- Holds a conveyor's drive shaft and the gearmotor that turns it by chain. Datum: shaft axis on the frame's side face; x forward, z up.
- Shaft bearing 6204 (47 outside, 14 wide), free to move endways.
- Frame ends at x −30; slots for M8 hammer nuts at z ±20.
- Gearmotor behind the plate, its shaft at x −45.2, z −256.4. Flat flange 120, four M6 threads on a 100 circle, shaft 25 thick where it passes. It must move 6 up and down to tighten the chain.
- Chain 32 outside the frame's face, pulling up to 1,700 N.
- A roller axle's M8 bolt at x −100, z −98.7.
- Chain guard 180 x 380, its middle at x −43, z −143, on two M5 standoffs 158 apart at that height.
- An M5 earth screw.
- Dry, dusty hall; 200 a year.

One plate carries both shafts, so the chain's pull closes on itself within it. It is 6061-T6, 10 mm thick. The outline and plain holes are cut by laser, then the bearing seat is bored and the screw slots are milled.

The outline is 180 x 380, the same as the guard's, so the guard closes on its edge. It reaches 47 above and ahead of the shaft.

The 47 mm seat goes straight through without a shoulder, which lets the bearing float. Four M8 holes fix the plate to the frame, and the roller bolt gives a fifth hold lower down.

The motor's four slots are 18 long, which gives an M6 screw its 6 mm each way. A 30 mm wide slot clears the 25 mm shaft.

The chain pulls on the gearmotor's shaft 27 mm from the plate's middle, so 1,700 N bends the plate with 46 N m. At the lower frame bolts 137 mm of width remains, and the chain's share of the stress there is 6 × 46,000/(137 × 10²) = 20 MPa.

The part in CadQuery (millimetres):

```python
"""Drive plate, drawn with x forward, y up (the brief's z) and z outward from the frame's face. About the drive shaft, whose bearing floats in it; the gearmotor slides in its slots to tighten the chain, and an open spanner passes under the chain to its screws."""

import math
import cadquery as cq

CLEAR = {4: 4.5, 5: 5.5, 6: 6.6, 8: 9}
EDGE_BREAK = 0.5
PLATE_CORNER = 2
SLOT_Z = 20
LIP_Z = 57
PITCH = 25.4
BELT_T = 12
BEARING_D = 47
PLATE_T = 10
PLATE_R = 47
CHAIN_PITCH = 12.7
CHAIN_LINKS = 56
WHEEL_TEETH = 15
CHAIN_CENTRES = (CHAIN_LINKS - WHEEL_TEETH) / 2 * CHAIN_PITCH
CHAIN_LEAN = 10  # degrees off plumb
OUTPUT_BACK = CHAIN_CENTRES * math.sin(math.radians(CHAIN_LEAN))
OUTPUT_DOWN = CHAIN_CENTRES * math.cos(math.radians(CHAIN_LEAN))
GUARD_L, GUARD_H, GUARD_SCREWS = 180, 380, 158
GUARD_X, GUARD_Z = PLATE_R - GUARD_L / 2, PLATE_R - GUARD_H / 2  # its middle, from the drive shaft
DRIVE_BOLTS = [(x, z) for x in (-110, -55) for z in (SLOT_Z, -SLOT_Z)]
CHAIN_ADJUST, OUTPUT_SLOT = 12, 30
MOTOR_SLOT_L = CHAIN_ADJUST + 6  # for M6
BOND_AT = (32, -215)  # tapped M5, for the frame's earth lead
MOTOR_CIRCLE = 100
SNUB_BACK = 100  # a snub roller wraps the belt nearly half round the drive sprockets
ROLLER_D = 80
RETURN_Z = BELT_T / 2 - LIP_Z
BACK_FLEX_R = math.hypot((ROLLER_D + BELT_T) / 2, PITCH / 2)
ROLLER_Z = RETURN_Z - BACK_FLEX_R
SNUB_BOLT = (-SNUB_BACK, ROLLER_Z)  # the roller axle's bolt goes through the plate too, and holds it lower down


def flange_screws():
    """The gearmotor's four tapped holes, about its output shaft."""
    return [(x * MOTOR_CIRCLE / math.sqrt(8), y * MOTOR_CIRCLE / math.sqrt(8)) for x in (1, -1) for y in (1, -1)]


guard_screws = [(GUARD_X + side * GUARD_SCREWS / 2, GUARD_Z) for side in (1, -1)]
bore = cq.Workplane("XY").circle(BEARING_D / 2).extrude(PLATE_T)
bolts = cq.Workplane("XY").pushPoints(DRIVE_BOLTS + [SNUB_BOLT]).circle(CLEAR[8] / 2).extrude(PLATE_T)
tapped = cq.Workplane("XY").pushPoints(guard_screws + [BOND_AT]).circle(5 / 2).extrude(PLATE_T)

output = cq.Workplane("XY", origin=(-OUTPUT_BACK, -OUTPUT_DOWN, 0))
output_slot = output.slot2D(CHAIN_ADJUST + OUTPUT_SLOT, OUTPUT_SLOT, 90).extrude(PLATE_T)
motor_slots = output.pushPoints(flange_screws()).slot2D(MOTOR_SLOT_L, CLEAR[6], 90).extrude(PLATE_T)

plate = (
    cq.Workplane("XY", origin=(GUARD_X, GUARD_Z, 0))
    .rect(GUARD_L, GUARD_H)
    .extrude(PLATE_T)
    .edges("|Z")
    .fillet(PLATE_CORNER)
    .cut(bore)
    .cut(bolts)
    .cut(tapped)
    .cut(output_slot)
    .cut(motor_slots)
)
# the bearing's bore is the widest round in the top face
plate = plate.faces(">Z").edges(cq.selectors.RadiusNthSelector(-1)).chamfer(EDGE_BREAK)

result = plate
```
